On the inner stage of a forklift's mast, a bracket steadies a lifting ram and holds the standing end of its chain. The datum is the ram's axis; x runs outward, y forward.

- Ram barrel: 80 mm, put in from above.
- Mounting face: a flat steel strip at y -52, from x -89 to 51.
- Chain end: an M16 anchor at x -75, y 0, pulling up with 13 kN. Its shank takes up to 60 mm between the nuts.
- Two lines, up to 13 mm thick, run upright at x -75 to -71, y ±25.5. They must go in with their ends already fitted.
- The moving carriage passes at x -93 inside, at x 52 outside and at y 65 in front.
- Left and right should be one part.
- 300 a year.

The carriage passes on three sides, so I set the outline first: x -89 to 48 and forward to y 50. That leaves 4 mm at each side and 15 mm in front.

The barrel gets an 82 mm hole, which steadies it with 1 mm all round. Only 7 mm of plate would remain outside the hole, so I cut that bridge away over 50 mm. The opening is narrower than the barrel, which stays captive.

The lines lie in two 16 mm slots, open toward the inside, so they are laid in sideways with their fittings on. Between the slots a tongue 35 mm wide carries the chain's anchor in a 17.5 mm hole.

The plate is 40 mm thick, as the anchor's shank allows. Between one slot and the barrel's hole about 30 mm of width is left, and the 13 kN bends it with only some 39 MPa.

It is S355, cut from plate, drilled and then welded to the strip. Its two faces are alike. Turned over, it serves the other side.

The part in CadQuery (millimetres):

```python
"""Free cylinder collar, as it sits on the right.

Drawn in the truck's coordinates: the ram's axis stands at x 360, y 1530, and the plate's underside lies on z 0.
"""

import cadquery as cq

RAIL_Y = 1385
RAIL_DEPTH = 150
RAIL_FLANGE = 48
RAIL_FRONT = RAIL_Y + RAIL_DEPTH / 2
STAGE_X = [475 - (RAIL_FLANGE + 4) * k for k in range(5)]  # outer faces of the four stages and of the carriage
CARRIAGE_X = STAGE_X[4]
COLLAR_T = 40
STIFFENER_T = 15
PACKING_T = 3
STIFFENER_FRONT = RAIL_FRONT + PACKING_T + STIFFENER_T
FREE_CHAIN = (75, 23, 21, 30, 25)
LANE = 21
FREE_X = 360
FREE_Y = 1530
FREE_D = 80
FREE_PITCH_R = FREE_CHAIN[0]
FREE_HOSES_Y = [FREE_Y + way * (FREE_CHAIN[3] + LANE) / 2 for way in (-1, 1)]
CLEAR = {3: 3.4, 4: 4.5, 5: 5.5, 6: 6.6, 8: 9, 10: 11, 12: 13.5, 14: 15.5, 16: 17.5, 20: 22}


def free_bracket():
    """The lines to the head are laid into its two open slots."""
    x0, x1 = STAGE_X[3] - RAIL_FLANGE, FREE_X + 48
    slot_x0, slot_x1 = CARRIAGE_X - 20, FREE_X - FREE_PITCH_R
    return (
        cq.Workplane("XY")
        .moveTo(x0, STIFFENER_FRONT)
        .rect(x1 - x0, 1580 - STIFFENER_FRONT, centered=False)
        .extrude(COLLAR_T)
        .edges("|Z and >X and >Y")
        .fillet(25)
        .edges("|Z and <X and >Y")
        .fillet(10)
        .pushPoints([((slot_x0 + slot_x1) / 2, y) for y in FREE_HOSES_Y])
        .slot2D(slot_x1 - slot_x0 + 16, 16)
        .cutBlind(COLLAR_T)
    )


result = (
    free_bracket()
    .moveTo(FREE_X, FREE_Y)
    .circle((FREE_D + 2) / 2)
    .cutBlind(COLLAR_T)
    .moveTo(FREE_X + 25, FREE_Y)
    .rect(50, 50)
    .cutBlind(COLLAR_T)
    .moveTo(FREE_X - FREE_PITCH_R, FREE_Y)
    .circle(CLEAR[16] / 2)
    .cutBlind(COLLAR_T)
)
```
